Half of a clamp that grips a robot's welding torch is wanted, 400 a year; it reaches from the torch to the end of a carrying bar whose face is 31 mm from the torch's axis. The torch's sleeve is 26 mm thick between collars 38.2 mm apart, with a 5 mm peg standing out 5 mm in the middle of this half; the other half closes from the far side with four M5 screws, 17.5 mm to each side and 12 mm above and below the centre, and the bar brings two M5 screws 6 mm and two 4 mm dowels 14 mm above and below the centre, in a line 9 mm behind the axis. Into this half the dowels reach 5 mm, the bar's screws 8.8 mm and the other half's 10 mm. The torch gives way at 30 N at its tip, 361 mm below.

Standard flat bar, 38.1 × 19.05 mm, fits between the collars with 0.1 mm to spare at its nominal width, so I saw a 55 mm length of 6061 and machine only the joints. Extruded bar can run some 0.3 mm wide and would then not go in, so any that measures over 38.1 mm is first milled down to that. The torch then can't slide up or down.

The half-round seat is 26 mm across, and the block's face stops 0.5 mm short of the torch's axis. With the other half made alike, a 1 mm gap remains and the screws grip the sleeve, not each other's faces. Behind the seat 6.5 mm of metal is left, and the peg's hole goes right through it, which makes it easy to ream and clean.

At 30 N the tip gives 30 × 0.361 = 10.8 N m. Sideways, the dowels 28 mm apart take 390 N each, or 390 / (4 × 5) = 19.5 MPa. All screws go into threads in the block.

CAD program (CadQuery, mm):

```python
"""Clamp block. The torch's axis is z, upward, and the clamp's centre lies 251 mm below the origin; the bar is toward +x, the other half toward -y."""

import cadquery as cq

SLIP = 0.02  # the hole that slides over a dowel is this much over it
PITCH = {3: 0.5, 4: 0.7, 5: 0.8, 6: 1, 8: 1.25, 10: 1.5, 12: 1.75}


def four(u, v, centre=(0, 0)):
    return [(centre[0] + i * u, centre[1] + j * v) for i, j in ((1, 1), (-1, 1), (-1, -1), (1, -1))]


def drilled(face, spots, d, depth, drill, bottom):
    """Holes of d to depth, then of drill to bottom and its conical tip, sunk into a face at its spots."""
    hole = (
        cq.Workplane("XZ")
        .polyline([
            (0, 0),
            (d / 2, 0),
            (d / 2, -depth),
            (drill / 2, -depth),
            (drill / 2, -bottom),
            (0, -bottom - 0.3 * drill),
        ])
        .close()
        .revolve(360, (0, 0), (0, 1))
        .val()
    )
    return face.pushPoints(spots).eachpoint(lambda loc: hole.moved(loc), True)


def tapped(face, spots, size, length):
    pitch = PITCH[size]
    return drilled(face, spots, size, length, round(size - pitch, 1), length + 3 * pitch)


def reamed(face, spots, d, depth):
    return drilled(face, spots, d, depth, round(d - 0.2, 1), depth + 1.5)


BAR_X = 31
CLAMP_Z = -251
CLAMP_H = 38.1
CLAMP_T = 19.05
CLAMP_BACK = -24
CLAMP_D = 26
CLAMP_SCREWS = four(17.5, 12, (0, CLAMP_Z))
BAR_FOOT_SCREWS = [(9, CLAMP_Z + 6), (9, CLAMP_Z - 6)]
BAR_FOOT_DOWELS = [(9, CLAMP_Z + 14), (9, CLAMP_Z - 14)]
SLEEVE_PEG = (0, CLAMP_D / 2, CLAMP_Z)  # it clocks the torch in its clamp

clamp_face = cq.Workplane("XZ", origin=(0, 0.5, 0))
bar_face = cq.Workplane("YZ", origin=(BAR_X, 0, 0))

block = cq.Workplane("XY", origin=(CLAMP_BACK, 0.5, CLAMP_Z - CLAMP_H / 2)).box(
    BAR_X - CLAMP_BACK, CLAMP_T, CLAMP_H, centered=False
)
torch_seat = cq.Workplane("XY", origin=(0, 0, CLAMP_Z)).circle(CLAMP_D / 2).extrude(CLAMP_H / 2 + 0.5, both=True)
peg_hole = cq.Workplane("XZ", origin=SLEEVE_PEG).workplane(offset=1).circle(5 / 2).extrude(-(1 + 7.5))

result = (
    block
    .cut(torch_seat)
    .cut(tapped(clamp_face, CLAMP_SCREWS, 5, 13))
    .cut(tapped(bar_face, BAR_FOOT_SCREWS, 5, 10.2))
    .cut(reamed(bar_face, BAR_FOOT_DOWELS, 4 + SLIP, 5.5))
    .cut(peg_hole)
)
```
